- Needed: 200 covers a year for the hull of a small octocopter, lifted off by hand for set-up.
- Datum: on the middle line of the hull's flat rim, 44.5 behind its nose end; nose −y, z up, mm.
- Rim: half width 6.8 at y −44.5, 13.4 at −29.5, 17.6 at 0, 13.6 at 34; wall 1.4. Inside it is open from y −40.3 to 40.6, with 3 mm of free depth, but motor leads cross the rim, in notches 2.4 deep at y −29.5 to −24.5 and 17 to 21, and lie along the walls between y −29.5 and 21. Two battery leads arch 2.3 mm above the rim at x −7 to 0, y 25 to 38.5.
- The hull's nose has a half-round recess, Ø12 × 1.3 deep, centred on the rim plane.
- A camera barrel, Ø8.4, lies on the rim plane from y −43.2 back. Its Ø3 front glass sees 120 degrees. Its boards, 14 wide, rise 6 mm at y −34 to −28 and give off 0.8 W. Its transmitter's whip aerial runs back from them to y −4, up to 5.5 mm above the rim.
- The hull's sides and its belly, 10 mm below the rim, are clear at y ±21.5 to ±24, but at the rear the battery's connector lies 1.5 mm under the belly.
- A thumb presses the middle with 10 N; landings reach 50 g; storage reaches 70 °C.

A 1 mm arched shell keeps the cover light and gives the thumb a curved surface to press on; the 10 N is still to be tried. It is printed in ABS, which stands 70 °C, and stands on its nose, where the walls rise steeply and need little support.

Lips 1.2 mm thick and 2.5 mm deep drop inside the hull wall with 0.3 mm play, two near the nose and one round the tail, broken by a notch. They only locate. Four 2 mm pegs at y ±22.5 take two rubber bands that run under the belly, so there is no clip to snap.

The nose is 2.8 mm thick, with an 11.4 mm boss that fits the recess. Its 8.8 mm bore holds the barrel down with 0.2 mm play and opens to 9.4 mm at the mouth. That leaves 68 degrees free from the glass's rim, where 60 are needed.

Ten slots above and beside the camera and six vents let heat out. The swept fin carries no load.

The part in build123d (millimetres):

```python
"""Canopy. The hull's rim, z = 0 in the brief, lies on z = 21 here."""

import functools
import math
from build123d import *

STATION_R = 67
BORE_LEAD = 0.3
HULL = [(-44.5, 6.8), (-37, 10), (-29.5, 13.4), (-22, 16), (-12, 17.2), (0, 17.6), (10, 17.4), (18, 16.9), (26, 15.7), (34, 13.6), (42, 10.8)]
NOSE_Y, TAIL_Y, SEAM_Z = HULL[0][0], HULL[-1][0], 21
HULL_WALL = 1.4
CORNER_R = 2.5
FIT = 0.3  # play of the canopy in the hull
SADDLE_L = 4.2
CAMERA_PLAY = 0.2
CANOPY = [(-44.5, 5.9, 27.5, 28.2), (-37, 9.7, 27.1, 29.4), (-29.5, 13.4, 26.3, 29.7), (-22, 16, 25.5, 29.7), (-12, 17.2, 24.8, 29.5),
          (0, 17.6, 24.1, 29.2), (10, 17.4, 23.5, 28.5), (18, 16.9, 23, 27.7), (26, 15.7, 22.6, 26.5), (34, 13.6, 22.2, 24.8), (40.5, 11.2, 21.9, 22.7)]
CANOPY_END, CANOPY_WALL, SHOULDER_R = CANOPY[-1][0], 1, 2.2
BOSS_D, BOSS_T, NOSE_T, NOSE_EDGE = 11.4, 1, 2.8, 0.7
LIP_T, LIP_H, LIP_LEAD, LIP_SPANS = 1.2, 2.5, 0.5, [(NOSE_Y + SADDLE_L + FIT, -30), (29, 45)]  # lips that locate the canopy in the hull, from y to y
FIN = [(3, 0.7, 28.9), (10, 2.4, 29.9), (18, 3.6, 31), (26, 4, 32.1), (33, 3.6, 33.1), (40, 2.6, 34.1)]  # y, half width at the root, top
FIN_T, FIN_SINK = 1.1, 0.9
VENTS = [[(3.5, -22.6), (11.2, -11.8), (13.2, 4.7), (4.7, -2.4)], [(6.6, 8.1), (12.8, 16.3), (9.1, 27.6)], [(1.3, -38.2), (5.2, -41.3), (6.9, -35.9)]]
GRILLE_Y, GRILLE_SLOT, GRILLE_PITCH, GRILLE_COUNT, GRILLE_ANGLES = -29.5, (0.9, 2), 1.6, 8, (55, 100)
CHANNEL_X, CHANNEL_W, CHANNEL_DEPTH = 2.4, 2.4, 0.3  # the grille lies in a channel that runs from its round end down the right side
TAIL_NOTCH = (-5.5, 5, 2.5)  # x, width, depth
CANOPY_PEG_Y, CANOPY_PEG_Z, CANOPY_PEG_D = (-22.5, 22.5), 22.4, 2
PEG_HEAD, BAND_GAP = 0.9, 0.4
CANOPY_CORD = 0.8
LENS_D = 8.4
LENS_BORE = LENS_D + 2 * CAMERA_PLAY  # half in the hull and half in the canopy; its mouth clears 120 degrees from the glass's rim
ON_Z = (Align.CENTER, Align.CENTER, Align.MIN)
FAR = 4 * STATION_R


def between(rows, y, column=1):
    """A column of a table of rows at any y, on the parabola through the three nearest rows."""
    near = sorted(rows, key=lambda row: abs(row[0] - y))[:3]
    return sum(a[column] * math.prod((y - b[0]) / (a[0] - b[0]) for b in near if b is not a) for a in near)


def station(y):
    """The plane across the hull at y; its own x and y are the craft's x and z."""
    return Plane.XZ.offset(-y)


def peg(y, z, d, cord):
    """A peg for a rubber band, on the left side; its head stands half a cord proud."""
    skin, neck = between(HULL, y), BAND_GAP + cord + 0.1
    with BuildPart() as pin:
        with BuildSketch(Plane.YZ.offset(skin - HULL_WALL)):
            with Locations((y, z)):
                Circle(d / 2)
        extrude(amount=HULL_WALL + neck)
        with BuildSketch(Plane.YZ.offset(skin + neck)):
            with Locations((y, z)):
                Circle((d + cord) / 2)
        extrude(amount=PEG_HEAD)
    return pin.part


def hull_plan(inset=0, nose=NOSE_Y, tail=TAIL_Y):
    """The hull's outline from above, or with an inset that of the room in it."""
    ys = [nose, *(y for y, _ in HULL[1:-1]), tail]
    side = [(between(HULL, y) - inset * math.hypot(1, between(HULL, y + 0.5) - between(HULL, y - 0.5)), y) for y in ys]
    with BuildSketch() as plan:
        with BuildLine():
            left, right = Spline(side), Spline([(-x, y) for x, y in side])
            Line(left @ 0, right @ 0)
            Line(left @ 1, right @ 1)
        make_face()
        fillet(plan.vertices(), max(CORNER_R - inset, FIT))
    return plan.sketch


def canopy_body(inset):
    """The canopy's solid form down to below the seam, or with an inset the room inside it."""
    with BuildPart() as form:
        for y, half, shoulder, crown in CANOPY:
            half, shoulder, keel = half - inset, shoulder - inset * 0.7, SEAM_Z - 2 * SHOULDER_R
            with BuildSketch(station(y)) as rib:
                with BuildLine():
                    Polyline((-half, shoulder), (-half, keel), (half, keel), (half, shoulder))
                    ThreePointArc((half, shoulder), (0, crown - inset), (-half, shoulder))
                make_face()
                fillet(rib.vertices().group_by(Axis.Y)[-1], SHOULDER_R - inset)
        loft()
    return form.part


def fin():
    """The swept fin, whose hollow flanks run out into the crown."""
    with BuildPart() as blade:
        for y, root, top in FIN:
            deck, tip = between(CANOPY, y, 3) - FIN_SINK, FIN_T / 2 * min(1, root / 2)
            with BuildSketch(station(y)):
                with BuildLine():
                    Line((-root, deck), (root, deck))
                    for side in (1, -1):
                        Bezier((side * root, deck), (side * (tip + (root - tip) * 0.2), deck + (top - deck) * 0.3), (side * tip, top - tip))
                    ThreePointArc((tip, top - tip), (0, top), (-tip, top - tip))
                make_face()
        loft()
    return blade.part


def lips(body):
    """Two lips at the nose and one round the tail, which drop inside the hull's wall; their roots fill out to the canopy's skin."""
    outer, inner = (hull_plan(inset, NOSE_Y, TAIL_Y - inset) for inset in (HULL_WALL + FIT, HULL_WALL + FIT + LIP_T))
    with BuildPart() as lip:
        with BuildSketch(Plane.XY.offset(SEAM_Z)):
            add(outer)
        extrude(amount=-LIP_H)
        chamfer(lip.faces().sort_by(Axis.Z)[0].edges(), LIP_LEAD)
        add(body.split(Plane.XY.offset(SEAM_Z)))
        with BuildSketch():
            add(inner)
        extrude(amount=FAR, mode=Mode.SUBTRACT)
        with BuildSketch(Plane.YZ):
            for y0, y1 in LIP_SPANS:
                with Locations(((y0 + y1) / 2, SEAM_Z)):
                    Rectangle(y1 - y0, 2 * LIP_H)
            chamfer(vertices().group_by(Axis.Y)[0], LIP_H - LIP_LEAD)
        extrude(amount=FAR, both=True, mode=Mode.INTERSECT)
    return lip.part


@functools.cache
def make_canopy():
    body = canopy_body(0)
    room = canopy_body(CANOPY_WALL).split(station(NOSE_Y + NOSE_T), Keep.BOTTOM).split(station(CANOPY_END - CANOPY_WALL), Keep.TOP)
    pegs = [peg(y, CANOPY_PEG_Z, CANOPY_PEG_D, CANOPY_CORD) for y in CANOPY_PEG_Y]
    with BuildPart() as channel:
        with BuildSketch():
            with Locations((CHANNEL_X - STATION_R / 2, GRILLE_Y)):
                SlotOverall(STATION_R, CHANNEL_W)
        extrude(amount=FAR)
        add(canopy_body(CHANNEL_DEPTH), mode=Mode.SUBTRACT)
    with BuildPart() as canopy:
        add(body)
        chamfer(canopy.faces().sort_by(Axis.Y)[0].edges().filter_by(lambda edge: edge.center().Z > SEAM_Z - SHOULDER_R), NOSE_EDGE)
        add([fin(), *pegs, *(left.mirror(Plane.YZ) for left in pegs)])
        add(room, mode=Mode.SUBTRACT)
        split(bisect_by=Plane.XY.offset(SEAM_Z))
        add(lips(body))
        add(channel.part, mode=Mode.SUBTRACT)
        # The nose boss; behind it the upper half of its bore holds the lens barrel down in the hull's half-round saddle
        with Locations(Plane((0, NOSE_Y, SEAM_Z), z_dir=(0, 1, 0))):
            Cylinder(BOSS_D / 2, BOSS_T, align=ON_Z)
            Cylinder(LENS_BORE / 2, NOSE_T, align=ON_Z, mode=Mode.SUBTRACT)
            Cone(LENS_BORE / 2 + BORE_LEAD, LENS_BORE / 2, BORE_LEAD, align=ON_Z, mode=Mode.SUBTRACT)
        # Vents, the grille over the transmitter, and the notch beside the fin
        with BuildSketch(Plane.XY.offset(SEAM_Z - LIP_H)):
            for vent in VENTS:
                Polygon(*vent, align=None)
            mirror(about=Plane.YZ)
            with Locations(*(((0.5 - k) * GRILLE_PITCH, GRILLE_Y) for k in range(GRILLE_COUNT))):
                Rectangle(*GRILLE_SLOT)
            with Locations((TAIL_NOTCH[0], CANOPY_END)):
                RectangleRounded(TAIL_NOTCH[1], 2 * TAIL_NOTCH[2], 1.5)
        extrude(amount=SEAM_Z, mode=Mode.SUBTRACT)
        with Locations((SHOULDER_R - between(CANOPY, GRILLE_Y), GRILLE_Y, between(CANOPY, GRILLE_Y, 2) - SHOULDER_R + CANOPY_WALL / 2)):
            with Locations(*(Rot(0, -angle, 0) for angle in GRILLE_ANGLES)):
                Box(*GRILLE_SLOT, 2 * SHOULDER_R, align=ON_Z, mode=Mode.SUBTRACT)
    return canopy.part


result = make_canopy()
```
